Across a robot's face runs a glossy band that frames its eyes and may hit the floor in a fall. The datum is the head's centre, with y rearward and z up: the band continues the head's surface, a sphere of 41 mm radius that grows fuller below z 0, in a recess 2.4 mm deep that runs from z −13 to z 24 in front and narrows to 26 mm high at y −9, where 27.4 mm round ears cut into both ends. Two oval eye rings, 21 × 30.5 mm, pass through at x ±20.3, z 5.2, and the shell behind has two 4.5 mm wells on the centre line, with 2.2 mm holes in their floors at y −31, z −5 and y −29, z 13. Nothing may show in front but the band itself; 2,000 a year.

Above each eye, little more than 1 mm of the band's face is left between opening and upper edge, and at the band's full depth nothing would be: the upper edge slopes down rearward by 24°, and the opening doesn't. A strip that thin, on a face that may hit the floor, decides the material: polycarbonate, which is tougher than ABS and takes the tool's polish. At full depth the strip would also end behind in a knife edge, which won't fill cleanly and is where a crack would start. So its back is cut off square where it is 0.5 mm high, about 1.1 mm in front of that edge. The cut is upright and round, of 8 mm radius: it follows the band's bend, and runs out at both ends without a sharp inner corner.

It is injection moulded as a curved layer that fills the recess, 2.4 mm thick, so its face is flush with the head. The outline is 0.15 mm smaller all round and drops in without force. The eye openings have 0.08 mm clearance and widen forward by 0.6°, as draft and as a lead for the rings.

Two bosses on the back enter the shell's wells and take screws from behind, so no screw shows in front. Their pilot holes are 7.5 mm deep, which leaves about 2.3 mm under the face. Holes of 6 mm would hold the screws too, but stop 1.4 mm short of the band's back. That would leave a solid root 4.3 mm across and, with the band, almost 4 mm deep, and so a sink mark on the polished face. The bosses stand on the centre line, where the band is widest and about 20 mm of material lies between the eyes. The recess supports the rest, and the thin strips needn't carry a screw.

The model, in CadQuery:

```python
"""Visor."""

import math
import cadquery as cq

PILOT_D = 1.6
BOSS_D = 4.2
HEAD_R = 41
JAW_R = 60
HEAD_FLOOR = -34
VISOR_T, VISOR_ZONE = 2.4, ((-50, -13.1), (-9, -12.3), (-9, 13.5), (-50, 32))  # y, z
STRIP_CUT = (18, -18.7, 16)  # x, y and diameter of an upright cut: it ends the strip above each eye where that is 0.5 high
EYE_X = 20.3
EYE_Z = 5.2
RING = (10.4, 15.2)
EAR_D = 27.4
FACE_POSTS = [(0, -31, -5), (0, -29, 13)]


def tan(degrees):
    return math.tan(math.radians(degrees))


def forward_cone(at, diameter, length, draft):
    cone = cq.Solid.makeCone(
        diameter / 2, diameter / 2 + length * tan(draft), length, cq.Vector(*at), cq.Vector(0, -1, 0)
    )
    return cq.Workplane(obj=cone)


def boss(at, length=40):
    """A boss for a tapping screw that enters at its tip."""
    return forward_cone(at, BOSS_D, length, 0.55)


def pilot(at, depth):
    return forward_cone(at, PILOT_D, depth, -0.55)


def head_ball(inset=0):
    """The front half of the head before it is cut off below: a sphere above the ears, fuller under them."""
    low = HEAD_FLOOR - 4
    r = HEAD_R - inset
    jaw = lambda z: (HEAD_R - JAW_R + math.sqrt((JAW_R - inset) ** 2 - z * z), z)
    return (
        cq.Workplane("XZ")
        .moveTo(*jaw(low))
        .threePointArc(jaw(low / 2), (r, 0))
        .threePointArc((r * math.sqrt(0.5), r * math.sqrt(0.5)), (0, r))
        .lineTo(0, low)
        .close()
        .revolve(180, (0, 0, 0), (0, -1, 0))
    )


def face_zone(corners, half, grow):
    return (
        cq.Workplane("YZ")
        .polyline(corners)
        .close()
        .offset2D(grow, "intersection")
        .extrude(half + grow, both=True)
    )


def oval(size, z, grow=0, draft=0):
    """An eye's outline, drawn out along Y; with draft it widens toward the front."""
    back, front = [[half + grow + (depth - 20) * tan(draft) for half in size] for depth in (10, 50)]
    return (
        cq.Workplane("XZ", origin=(EYE_X, -10, z))
        .ellipse(*back)
        .workplane(offset=40)
        .ellipse(*front)
        .loft(ruled=True)
    )


def head_layer(outer, inner):
    return head_ball(outer).cut(head_ball(inner))


visor = head_layer(0, VISOR_T).intersect(face_zone(VISOR_ZONE, 50, -0.15))

eye = oval(RING, EYE_Z, 0.08, 0.6)
ears = cq.Workplane("YZ").circle((EAR_D + 0.1) / 2).extrude(60, both=True)
visor = visor.cut(eye).cut(eye.mirror("YZ")).cut(ears)

strip_cuts = (
    cq.Workplane("XY", origin=(0, 0, 15))
    .pushPoints([(s * STRIP_CUT[0], STRIP_CUT[1]) for s in (1, -1)])
    .circle(STRIP_CUT[2] / 2)
    .extrude(10)
)
visor = visor.cut(strip_cuts)  # no knife edge behind

for at in FACE_POSTS:
    visor = visor.union(boss(at).intersect(head_ball(1)))  # ended inside the wall that it grows from
for at in FACE_POSTS:
    visor = visor.cut(pilot(at, 7.5))  # to the band's back, so that no thick root sinks the face

result = visor
```
